In a toy's battery bay, 52.4 mm long, this contact joins the minus end of one AA cell to the plus end of its neighbour, 14.8 mm away, with both cell axes 7.5 mm above the bay's floor. Cells vary from 49.2 to 50.5 mm in length and must stay connected when the toy is shaken, at up to 1 A; plastic stops stand either side of each contact place, 5.5 mm from the cell's axis at the minus end and 3.1 mm at the plus end, and rise 8.2 mm from the floor, while a tongue of the battery door passes between the cells 12.75 mm above it and the door itself lies 15.6 mm above it. The floor is 1.6 mm thick and has a slit 3.1 mm wide and 0.3 mm across under each cell, rounded behind to a radius of 0.8 mm, and 100,000 are needed a year.

One strip can be conductor, spring and fastening at once if it is springy enough, so the link is stamped from 0.2 mm hard 301 steel and nickel plated for contact.

Only the minus side springs. A finger cut from its pad tapers from 4 to 2 mm, which evens the stress, and stands 1.7 mm off the pad, at 11°, with a cell of 50.3 mm in place. Stamped at that angle, it would not press on that cell at all, and would miss one of 49.2 mm by 1.1 mm. So it is bent 20° further, to 31°, and its tip stands 4.3 mm off the pad when free, as the program draws it. The pad is held at its foot alone and bends with it. I expect 1.1 to 2.1 N over the range of cells, still to be tested. The plus pad is flat and 5.8 mm wide, to lie between its closer stops; the minus pad is 10.6 mm.

A bar from 8.8 to 12 mm above the floor joins them, over the stops and under the door's tongue. Below each pad a 3 mm tag goes through the floor and is folded behind it. The inside radius is 0.8 mm, four times the strip, because hard strip cracks in a tighter fold.

The part in build123d (millimetres):

```python
"""Battery link, drawn with its finger free and its tags folded. y rises from the bay's floor, and z points from the bay's end toward the cells."""

import math
from build123d import *

WALL = 1.6
DRAFT = 1.5
CELL_L = 50.3
CELL_PITCH = 14.8
BAY_Z = (108, 160.4)
STRIP_T, PAD_H, TAG_W, TAG_L = 0.2, 15.5, 3, 4
FOLD_R = 4 * STRIP_T  # inside a tag's fold: hard strip takes no tighter one
MINUS, PLUS = -1, 1
PAD_W, STOP_H = {MINUS: 10.6, PLUS: 5.8}, 8.2  # the pads lie between stops that rise this far from the floor


def tan(degrees):
    return math.tan(math.radians(degrees))


def polar(r, degrees):
    return r * math.cos(math.radians(degrees)), r * math.sin(math.radians(degrees))


def spot(axis, u, v, w):
    """The point that lies w along an axis and u, v across it."""
    return Vector(*{"x": (w, u, v), "y": (u, w, v), "z": (u, v, w)}[axis])


def flipped(points, side=-1):
    return [(side * u, *rest) for u, *rest in points]


def both(half):
    """A symmetric outline from its one half."""
    return [*half, *flipped([p for p in reversed(half) if p[0]])]


def oblong(u0, u1, v0, v1, r=0):
    return [(u0, v0, r), (u1, v0, r), (u1, v1, r), (u0, v1, r)]


def corners_of(points):
    """Each corner with the directions in and out of it, and whether the outline runs anticlockwise (1) or not (-1)."""
    corners = [Vector(*p[:2]) for p in points]
    pairs = list(zip(corners, corners[1:] + corners[:1]))
    ways = [(b - a).normalized() for a, b in pairs]
    return [(p, ways[k - 1], ways[k]) for k, p in enumerate(corners)], math.copysign(1, sum(a.cross(b).Z for a, b in pairs))


def offset_corners(points, grow):
    corners, turn = corners_of(points)
    return [p + Vector(a.Y + b.Y, -a.X - b.X) * (turn * grow / (1 + a.dot(b))) for p, a, b in corners]


def outline(axis, points, w, grow=0):
    """A closed wire through corners (u, v) or (u, v, radius), set outward by grow."""
    (corners, turn), runs = corners_of(points), []
    for given, moved, (_, a, b) in zip(points, offset_corners(points, grow), corners):
        run, bend = [moved], math.atan2(a.cross(b).Z, a.dot(b))
        if any(given[2:]):
            r = max(given[2] + grow * math.copysign(1, bend * turn), 0.2)
            reach = r * math.tan(abs(bend) / 2)
            run = [run[0] - a * reach, run[0] + (b - a).normalized() * (r / math.cos(bend / 2) - r), run[0] + b * reach]
        runs.append([spot(axis, q.X, q.Y, w) for q in run])
    edges = []
    for run, following in zip(runs, runs[1:] + runs[:1]):
        if len(run) > 1:
            edges.append(Edge.make_three_point_arc(*run))
        edges.append(Edge.make_line(run[-1], following[0]))
    return Wire(edges)


def prism(axis, points, a, b, draft=DRAFT, grow=0, at=None):
    """An outline drawn along an axis from a to b. It narrows toward b by its draft, and has its true size at a, or at "at"."""
    rate, at = math.copysign(1, b - a) * tan(draft), a if at is None else at
    loft = Solid.make_loft([outline(axis, points, w, grow - rate * (w - at)) for w in (a, b)], ruled=True)
    flat = lambda face: all(edge.geom_type != GeomType.CIRCLE for edge in face.edges())
    return Solid(Shell([Face(Wire.make_polygon([edge @ 0 for edge in face.outer_wire().order_edges()])) if flat(face) else face for face in loft.faces()]))


def beyond(axis, level, side):
    """All that lies on one side of a level."""
    return prism(axis, oblong(-300, 300, -300, 300), level, level + side * 200, 0)


POLES = [(MINUS, PLUS, MINUS), (PLUS, MINUS, PLUS)]  # at each end, along its x
FINGER_ROOT, FINGER_W, FINGER_GAP, FINGER_BEND, FINGER_R = 12.7, (4, 2), 1.4, 11.1, 1.2  # it tapers from root to tip, which evens the stress
FINGER_RISE = BAY_Z[1] - BAY_Z[0] - CELL_L - 2 * (STRIP_T + 0.02)
FINGER_STRAIGHT = (FINGER_RISE - FINGER_R * (1 - polar(1, FINGER_BEND)[0])) / polar(1, FINGER_BEND)[1]
FINGER_TIP = FINGER_ROOT - math.radians(FINGER_BEND) * (FINGER_R + STRIP_T / 2) - FINGER_STRAIGHT  # in the flat
FINGER_FREE = 20  # degrees further than with a cell in place: the pad is held only at its foot, and springs together with the finger
FREE_BEND, FREE_STRAIGHT = FINGER_BEND + FINGER_FREE, FINGER_STRAIGHT - math.radians(FINGER_FREE) * (FINGER_R + STRIP_T / 2)  # as stamped, from the same flat length
LINK_BAR, FOLD_AT = (STOP_H + 0.6, 12), WALL + 0.05 - FOLD_R  # the bar passes over the stops and under the door's tongues


def contact_blank(pads):
    """The flat outline of a contact with a pad and a tag for each cell."""
    under, over = [], []
    for k, (x, pole) in enumerate(pads):
        half, first, last = PAD_W[pole] / 2, k == 0, k == len(pads) - 1
        tag = [(x - half, 0), (x - TAG_W / 2, 0), (x - TAG_W / 2, -TAG_L, 0.3), (x + TAG_W / 2, -TAG_L, 0.3), (x + TAG_W / 2, 0), (x + half, 0)]
        under += [(x - half, LINK_BAR[0], 0.5)] * (not first) + tag + [(x + half, LINK_BAR[0], 0.5)] * (not last)
        over += [(x - half, LINK_BAR[1], 0.5)] * (not first) + [(x - half, PAD_H, 1), (x + half, PAD_H, 1)] + [(x + half, LINK_BAR[1], 0.5)] * (not last)
    return under + over[::-1]


def finger_outline(x, gap=0):
    """A finger in the flat, or the window that it is cut from."""
    root, tip = (wide / 2 + gap for wide in FINGER_W)
    return [(x + u, v) for u, v in both([(tip, FINGER_TIP - gap), (root, FINGER_ROOT - 0.4), (root, FINGER_ROOT + FINGER_GAP / 2)])]


def finger_slot(x):
    """The slot that frees a finger; its ends are round, beyond the bend."""
    window, finger = (corners[3:] + corners[:3] for corners in (finger_outline(x, FINGER_GAP), finger_outline(x)))
    return [(u, v, FINGER_GAP / 2 - 0.05 if v > FINGER_ROOT else 0.2) for u, v in window + finger[::-1]]


def bent_strip(x, wide, root, radius, angle, straight):
    """A tongue that leaves the flat at y = root toward -y, and is bent up."""
    at = lambda r, a: Vector(x - wide / 2, root - polar(r, a)[1], STRIP_T + radius - polar(r, a)[0])
    run = Vector(0, -polar(straight, angle)[0], polar(straight, angle)[1])
    top, under = ([at(r, angle * k / 2) for k in range(3)] for r in (radius, radius + STRIP_T))
    tip = [top[2], top[2] + run, under[2] + run, under[2]]
    side = Face(Wire([Edge.make_three_point_arc(*top), *map(Edge.make_line, tip, tip[1:]), Edge.make_three_point_arc(*under[::-1]), Edge.make_line(under[0], top[0])]))
    return Solid.extrude(side, (wide, 0, 0))


LINKS = [list(zip((-CELL_PITCH / 2, CELL_PITCH / 2), poles)) for poles in POLES]
pads = LINKS[0]
folded = True

with BuildPart() as strip:
    add(prism("z", contact_blank(pads), 0, STRIP_T, 0))
    for x, pole in pads:
        if pole == MINUS:
            add(prism("z", finger_slot(x), -1, 1, 0), mode=Mode.SUBTRACT)
            add(prism("z", finger_outline(x, FINGER_GAP / 2), -1, 1, 0) & beyond("y", FINGER_ROOT, -1), mode=Mode.SUBTRACT)
            tilted = Pos(0, FINGER_ROOT, STRIP_T) * Rot(-FREE_BEND, 0, 0) * Pos(0, -FINGER_ROOT, 0)  # the outline lies along the free finger, which keeps its taper true
            add(bent_strip(x, 10, FINGER_ROOT, FINGER_R, FREE_BEND, FREE_STRAIGHT) & (tilted * prism("z", finger_outline(x), -1, 1, 0)))
        if folded:
            add(prism("z", oblong(x - TAG_W, x + TAG_W, -TAG_L - 1, -FOLD_AT), -1, 1, 0), mode=Mode.SUBTRACT)
            add(bent_strip(x, TAG_W, -FOLD_AT, FOLD_R, 90, TAG_L - FOLD_AT - math.pi / 2 * (FOLD_R + STRIP_T / 2)))

result = strip.part
```
